Close the left end of a steel switch box for indoor use and carry its cover there. Measured from the inner face of the box's back, at mid-height, the side walls stand 201 apart and the rim is 118.8 forward; each side wall has a 28.2 mm conduit opening centred 36.5 inside the end, whose locknut needs room. Two hinge leaves 21 wide bear on the outside, 61 above and below the middle and from 92 to 106 forward, each pulled with 20 N by the open cover; inside, an M5 earth stud stands 85 below the middle and 98 forward, and 3/4 or 1 inch conduit must be able to enter through this end, on 2,000 units a year.

The wall is a shallow tray of 1.5 mm DC01, punched on a turret and bent: 201 wide to fit between the side walls, and 118.8 high to end level with the rim. Three flanges, 15 deep, lie against the back and both sides and give room for spot welds. Deeper ones would crowd the conduit in the side walls, whose opening starts 22.4 mm inside the end; 15 leaves 7.4 mm for the locknut. The front edge has no flange, as the cover closes it.

The flanges stop 3 mm short of the corners, which is thickness plus bend radius, so that neighbouring bends don't run into each other.

Two knockouts, 34.9 and 28.2 across, serve 1 and 3/4 inch conduit and stay shut until needed. They sit 35 mm below and above the middle, with 38 mm of metal between them for locknuts. At 55 forward, even the larger one ends almost 20 mm short of the hinge leaves. The wall is powder coated with the box, its earth point masked.

CAD program (CadQuery, mm):

```python
"""Hinge end, drawn lying flat: +x is up in the box, +y forward from its back, and +z into the box."""

import cadquery as cq

COVER_T = 1.2
BOX_W = 204
FACE = 120
SHEET, SHEET_R = 1.5, 1.5  # thickness and inside bend radius
RIM, WALL_Y = FACE - COVER_T, BOX_W / 2 - SHEET
END_FLANGE = 15
KNOCKOUT_Z, KNOCKOUT_H = 55, 0.7
END_KNOCKOUTS = {-35: 34.9, 35: 28.2}  # NEMA 1 and 3/4 inch conduit


def knockout(d):
    """A slug that is sheared half way into a sheet on z = 0: its pit and its peg."""
    # The tool cuts a conduit knockout through but for one tab, which isn't drawn
    pit = cq.Workplane("XY").circle(d / 2).extrude(KNOCKOUT_H)
    return pit, pit.translate((0, 0, SHEET))


def end_wall():
    """A plate with three flanges, its outside on z = 0 and its back flange along y = 0."""
    corner = SHEET + SHEET_R
    sides = (
        cq.Workplane("XZ", origin=(0, corner, 0))
        .moveTo(-WALL_Y, END_FLANGE)
        .vLineTo(corner)
        .tangentArcPoint((-WALL_Y + corner, 0), relative=False)
        .hLineTo(WALL_Y - corner)
        .tangentArcPoint((WALL_Y, corner), relative=False)
        .vLineTo(END_FLANGE)
        .hLineTo(WALL_Y - SHEET)
        .vLineTo(corner)
        .tangentArcPoint((WALL_Y - corner, SHEET), relative=False)
        .hLineTo(-WALL_Y + corner)
        .tangentArcPoint((-WALL_Y + SHEET, corner), relative=False)
        .vLineTo(END_FLANGE)
        .close()
        .extrude(corner - RIM)
    )
    back = (
        cq.Workplane("YZ")
        .moveTo(0, END_FLANGE)
        .vLineTo(corner)
        .tangentArcPoint((corner, 0), relative=False)
        .hLineTo(RIM)
        .vLineTo(SHEET)
        .hLineTo(corner)
        .tangentArcPoint((SHEET, corner), relative=False)
        .vLineTo(END_FLANGE)
        .close()
        .extrude(WALL_Y - corner, both=True)
    )
    return sides.union(back)


wall = end_wall()
for x, d in END_KNOCKOUTS.items():
    pit, peg = knockout(d)
    place = (x, KNOCKOUT_Z, 0)
    wall = wall.union(peg.translate(place)).cut(pit.translate(place))

result = wall
```
